1,000 a year are needed of the shaft that links two belt pulleys in a robot's tool drive. Along its axis, from the upper face of the lower pulley, that pulley takes −20 to 0 mm and the upper one's hub 34.5 to 54.5 mm, both with 10 mm bores and 3 mm keyways; two 6001 bearings (12 mm bore, 8 mm wide) sit at 5 to 13 and 19.6 to 27.6 mm, must be held apart on the shaft, and go in through a 28 mm bore. The lower belt pulls with 290 N at −10 mm and the upper one with 80 N the other way at 29.5 mm, while up to 3.1 N m passes through, reversing at every move, so neither pulley may work loose.

Reversing torque and an overhung pulley set the task. Under the lower bearing the belt bends the shaft with 290·19 = 5.5 N m, which is 32 MPa on 12 mm; the 10 mm journal sees 30 MPa at its shoulder. Steel C45 carries this easily. The lower bearing sees about 700 N.

The shaft is turned and its seats are ground. A 15 mm collar, 6.6 mm long, stands between the 12 mm seats and keeps the inner rings apart, so no loose spacer is needed.

Each seat runs on to a pulley and ends in a shoulder against its hub. The lead-ins are only 0.1 mm, because the step from 12 to 10 mm leaves little flat to clamp on. Both journals stop 0.5 mm short of the pulley's outer face, and each end has an M4 thread. A screw and washer there press the hub on its shoulder. Keyways, 16 mm long and 1.8 mm deep, carry the torque if the clamping slips.

CAD program (CadQuery, mm):

```python
"""Countershaft."""

import math
import cadquery as cq

THREAD = {3: 7.5, 4: 9, 5: 11}  # usual length of a blind thread
PITCH = {2: 0.4, 3: 0.5, 4: 0.7, 5: 0.8, 6: 1, 8: 1.25}
LEAD_IN = 0.5  # chamfer on the shaft's two ends
BEARING_GRIP = 0.005
KEY_L, KEYWAYS = 16, {5: (3, 2.3), 3: (1.8, 1.4)}  # DIN 6885 A; width: depth in the shaft and in the hub
FRAME_TOP = 3
ROLL_BELT = dict(pitch=5, width=15, teeth=65, large=44, small=15, z=-10)
ROLL_PINION = dict(belt=ROLL_BELT, face=17, rim=28, rim_t=1.5, hub=0, hub_l=0, bore=10, screw=0)
WHEEL_Z = 24
WHEEL_BELL_H = 10.5
WHEEL_HUB_L = 20
BRIDGE_TOP = 29
BEARING_BORE = 12
BEARING_W = 8
BEARING_LIP = 2
BEARING_COLLAR = 15
WAVE_H = 1.4
JOURNAL_D, JOURNAL_PLAY, JOURNAL_KEY, JOURNAL_SHORT = 10, 0.01, 3, 0.5  # each journal ends short of its pulley's face, so that the end screw clamps it
SEAT_LEAD = 0.1
SEAT_LEAD_L = 0.3


def tan(degrees):
    return math.tan(math.radians(degrees))


def drill_depth(d, thread):
    """How deep the tap drill goes for a blind thread of that length."""
    return thread + 2 * PITCH[d]


def tapped(d, thread=None):
    """A blind tapped hole, from z = 0 down: the thread at its major diameter, then the tap drill's end and point."""
    thread = thread or THREAD[d]
    core, depth = (d - PITCH[d]) / 2, drill_depth(d, thread)
    return turned((0, 0), (d / 2, 0), (d / 2, -thread), (core, -thread), (core, -depth), (0, -depth - core * tan(20)))


def turned(*profile):
    """A profile of (radius, z) revolved about z."""
    return cq.Workplane("XZ").polyline(profile).close().revolve(360, (0, 0, 0), (0, 1, 0))


def parallel_key(width):
    """DIN 6885 A, along z; its underside lies on x = 0."""
    return cq.Workplane("YZ").slot2D(KEY_L, width, 90).extrude(width)


def key_seat(shaft, width, z):
    return (shaft / 2 - KEYWAYS[width][0], 0, z)


WHEEL_H = WHEEL_BELL_H + WHEEL_HUB_L
PINION_HALF = ROLL_PINION["face"] / 2 + ROLL_PINION["rim_t"]
COUNTER_HUBS = [(ROLL_BELT["z"] - PINION_HALF, ROLL_BELT["z"] + PINION_HALF), (WHEEL_Z + WHEEL_BELL_H, WHEEL_Z + WHEEL_H)]
COUNTER_BOTTOM, COUNTER_TOP = COUNTER_HUBS[0][0] + JOURNAL_SHORT, COUNTER_HUBS[1][1] - JOURNAL_SHORT
COUNTER_KEYS = [key_seat(JOURNAL_D, JOURNAL_KEY, sum(hub) / 2) for hub in COUNTER_HUBS]
BEARING_Z = (FRAME_TOP + BEARING_LIP, BRIDGE_TOP - WAVE_H - BEARING_W)


def countershaft_profile():
    end, seat, collar, c = (JOURNAL_D - JOURNAL_PLAY) / 2, (BEARING_BORE + BEARING_GRIP) / 2, BEARING_COLLAR / 2, LEAD_IN
    low, high = COUNTER_HUBS[0][1], COUNTER_HUBS[1][0]
    return [(end - c, COUNTER_BOTTOM), (end, COUNTER_BOTTOM + c), (end, low), (seat - SEAT_LEAD, low), (seat, low + SEAT_LEAD_L), (seat, BEARING_Z[0] + BEARING_W), (collar, BEARING_Z[0] + BEARING_W),
            (collar, BEARING_Z[1]), (seat, BEARING_Z[1]), (seat, high - SEAT_LEAD_L), (seat - SEAT_LEAD, high), (end, high), (end, COUNTER_TOP - c), (end - c, COUNTER_TOP)]


shaft = turned((0, COUNTER_BOTTOM), *countershaft_profile(), (0, COUNTER_TOP))
for seat in COUNTER_KEYS:
    shaft = shaft.cut(parallel_key(JOURNAL_KEY).translate(seat))
shaft = shaft.cut(tapped(4).rotate((0, 0, 0), (1, 0, 0), 180).translate((0, 0, COUNTER_BOTTOM)))
shaft = shaft.cut(tapped(4).translate((0, 0, COUNTER_TOP)))

result = shaft
```
